- Output shaft of an impact driver: a hammer strikes it, and it holds the bit.
- Datum: its back face, on the axis.
- Two opposed hammer lugs reach 4.5 mm forward of the datum, between radii 12.5 and 19. Their striking faces lie 4.5 mm off a plane through the axis.
- A 7.96 mm pilot enters 4.3 mm from behind. The 12.6 mm shoulder round it, 0.1 mm behind the datum, takes the push.
- A washer (16.1 bore) lies from 5 to 5.8, a 14.03 mm bush from 6.1 to 13.6, and a seal for a 14 mm shaft up to 16.6.
- A sliding sleeve (12.3 bore) rests on a 30 degree cone that starts at 17.2. It presses two 3.5 mm balls inward at 20. A wire ring for 12 mm shafts holds its washer, whose front is at 29.7.
- Bits: ISO 1173 E6.3, 6.35 mm hexagon, groove 9.5 mm from the end.
- Blows to 160 N m, push 300 N. Greased at the back, dusty in front. 200,000 a year.

Blows decide this part. At 160 N m each lug hits with 160/(2 × 0.0151) = 5.3 kN, 15.1 mm out along the arm. The arms are 9 mm wide, to meet the lugs flat, and 5 mm thick. R3.5 fillets run into the hub, and where they end bending is 5,300 × 4.2/67.5 = 330 MPa. The hollow 11.94 mm nose is weaker: 160,000/285 = 560 MPa in shear at full torque, before the ball holes are counted. Case-hardened 16MnCr5 would give hard faces on a tough core, but that core yields in shear at about 0.58 × 640 = 370 MPa. Under a 0.5 mm case it would see 560 × 5.47/5.97 = 510 MPa, an overload of nearly 40%, and more at the ball holes. The steel is therefore 42CrMo4, hardened through and tempered near 200 °C to 54 HRC. A temper near 300 °C, to 50 HRC, would leave it at its most brittle under blows. It yields in shear near 0.58 × 1,500 = 870 MPa, above the 560/0.76 = 740 MPa that the nose sees where the ball holes take a quarter of its wall. The holes' edges see more still, so samples must first stand full blows. The striking faces need no case: where the lugs meet flat, they bear 5,300/(6.8 × 4.5) = 170 MPa. An R1 root joins the head to the 13.96 mm journal and clears the washer.

The part is cold forged with its socket, then turned, drilled, hardened and ground. The socket is 6.42 mm across flats. Its closed floor lies at 10.5 mm, which puts the bit's groove at 20, under the balls.

The ball holes are drilled from outside, and only the drill's point breaks through. The opening, about 3 mm, keeps a 3.5 mm ball from falling into the socket.

CAD program (OpenSCAD, mm):

```openscad
// Anvil, of 42CrMo4 hardened through to 54 HRC. z = 0 is the back of its arms. The bit seats on the floor of a cold-forged socket

$fn = 96;
eps = 0.01;

ANVIL_X = 113.5;
SLEEVE_X = 130.7;
HAMMER_D = 38;
LUG_HEIGHT = 5;
ARM_WIDTH = 9;
ARM_FILLET = 3.5;
HUB_D = 20;
SOCKET_AF = 6.42;
SOCKET_FLOOR = 10.5;
BALL_HOLE = 3.6;
BALL_SEAT = 3.4;
LOCK_Z = SOCKET_FLOOR + 9.5;
CLIP_Z = 29.7;
CLIP_D = 11;
CLIP_WIDTH = 1.1;
RAMP_R = 6.95;
RAMP = tan(30);  // the sleeve's cone presses the lock balls in, and comes to rest on the anvil's
ANVIL_BORE = [8, 4.5];
LEAD_IN = 0.5;
ROOT_R = 1;
ANVIL = [
    [6.98, LUG_HEIGHT],
    for (r = [6.98, 5.97]) [r, SLEEVE_X - ANVIL_X + (RAMP_R - r) / RAMP],
    [5.97, 31.3],
    [5.75, 31.5]
];
length = ANVIL[len(ANVIL) - 1][1];
spot = ANVIL_BORE[0] / 2 + LEAD_IN;
SOCKET_MOUTH = [[3.9, length], [3.75, CLIP_Z], [3.1, CLIP_Z - 0.8]];  // leads the bit in

// A solid of revolution about z.
module turned(profile) {
    rotate_extrude() polygon(profile);
}

// A blind hole up from z = 0, with the drill's point.
module drilled(d, depth, angle = 140) {
    turned([[0, -eps], [d / 2, -eps], [d / 2, depth], [0, depth + d / 2 / tan(angle / 2)]]);
}

module anvil_head() {
    linear_extrude(LUG_HEIGHT)
        offset(r = -ARM_FILLET) offset(delta = ARM_FILLET) {
            intersection() {
                square([2 * HAMMER_D, ARM_WIDTH], center = true);
                circle(d = HAMMER_D);
            }
            circle(d = HUB_D);
        }
}

// The round body, with the fillet at its root.
module anvil_body() {
    root = ANVIL[0][0] + ROOT_R;
    turned([
        [0, LUG_HEIGHT - eps],
        [root, LUG_HEIGHT - eps],
        for (a = [270:-3.75:180]) [root + ROOT_R * cos(a), LUG_HEIGHT + ROOT_R + ROOT_R * sin(a)],
        for (i = [1:len(ANVIL) - 1]) ANVIL[i],
        [0, length]
    ]);
}

module clip_groove() {
    translate([0, 0, CLIP_Z])
        difference() {
            cylinder(r = 7, h = CLIP_WIDTH);
            translate([0, 0, -eps]) cylinder(d = CLIP_D, h = CLIP_WIDTH + 2 * eps);
        }
}

module socket() {
    turned([
        [0, length + eps],
        [SOCKET_MOUTH[0][0], length + eps],
        each SOCKET_MOUTH,
        [0, SOCKET_MOUTH[2][1]]
    ]);
    translate([0, 0, SOCKET_FLOOR])
        cylinder(d = SOCKET_AF / cos(30), h = length, $fn = 6);
}

module anvil() {
    difference() {
        union() {
            anvil_head();
            anvil_body();
        }
        clip_groove();
        drilled(ANVIL_BORE[0], ANVIL_BORE[1]);
        turned([[0, -eps], [spot + eps, -eps], [0, spot]]);
        socket();
        for (way = [1, -1])
            translate([0, 10 * way, LOCK_Z])
                rotate([90 * way, 0, 0])
                    drilled(BALL_HOLE, 10 - BALL_SEAT, 118);
    }
}

anvil();
```
